A reconnaissance robot looks out of a metal tube through a curved clear pane. This part keeps rain and mud out between the two.

- Tube: 133 mm outside diameter. Its opening is 52 mm along the tube and 38 mm across, with 5 mm corners.
- Pane: 62 mm along the tube, reaching 22° to each side of the opening's middle. Its inner face is held 0.8 mm off the tube.
- Two bars press the pane down along its straight edges only. Their heels stand on the tube 23.3° to each side of the middle.
- The curved ends of the pane have no bar, so the seal must not push them up hard.
- A camera looks through the opening; nothing may reach into it.
- Outdoors in sun and wet, in air up to 35 °C.
- Ten a year.

The seal has to fill 0.8 mm and press gently, because the pane's curved ends are held by its own stiffness alone. I chose 1 mm sheet of soft closed-cell EPDM sponge: it is squeezed by a fifth, and it stands sun and water. Solid rubber would miss the gentle press: with a modulus of about 4 MPa, a fifth's squeeze takes at least 0.8 MPa, which is 200 N on the 5 x 51 mm band under each curved end, and the rubber would bulge some 0.6 mm into the opening. The sponge, at about 0.03 MPa, pushes each end with 8 N, and it hardly bulges.

The outline follows the pane, 62 mm long and 22° to each side, which stays clear of the bars' heels at 23.3°. The hole matches the tube's opening with the same 5 mm corners, so no edge shows in the picture. That leaves a sealing band 5 mm wide at the curved ends and about 6 mm along the straight edges.

It is cut flat with a knife and laid round the tube. Bending 1 mm sheet to a 66.5 mm radius stretches its outer face by under 1 percent, so a moulded curve would gain nothing.

The part in build123d (millimetres):

```python
"""Window gasket."""

from build123d import *

HULL_R = 66.5
WINDOW_L = 52
WINDOW_W = 38
WINDOW_CORNER = 5
GASKET_T = 1  # soft closed-cell EPDM sponge, as cut; the pane squeezes it to 0.8
PANE_L = 62
PANE_HALF_ANGLE = 22


def curved_sheet(r, thickness, half_angle, length):
    """A piece of a tube about x, with its crown on +z."""
    with BuildPart(mode=Mode.PRIVATE) as part:
        with BuildSketch(Plane.XZ):
            with Locations((0, r + thickness / 2)):
                Rectangle(length, thickness)
        revolve(axis=Axis.X, revolution_arc=2 * half_angle)
    return part.part.rotate(Axis.X, -half_angle)


with BuildPart() as gasket:
    with Locations((0, 0, -HULL_R)):
        add(curved_sheet(HULL_R, GASKET_T, PANE_HALF_ANGLE, PANE_L))
    with BuildSketch():
        RectangleRounded(WINDOW_L, WINDOW_W, WINDOW_CORNER)
    extrude(amount=8, both=True, mode=Mode.SUBTRACT)

result = gasket.part
```
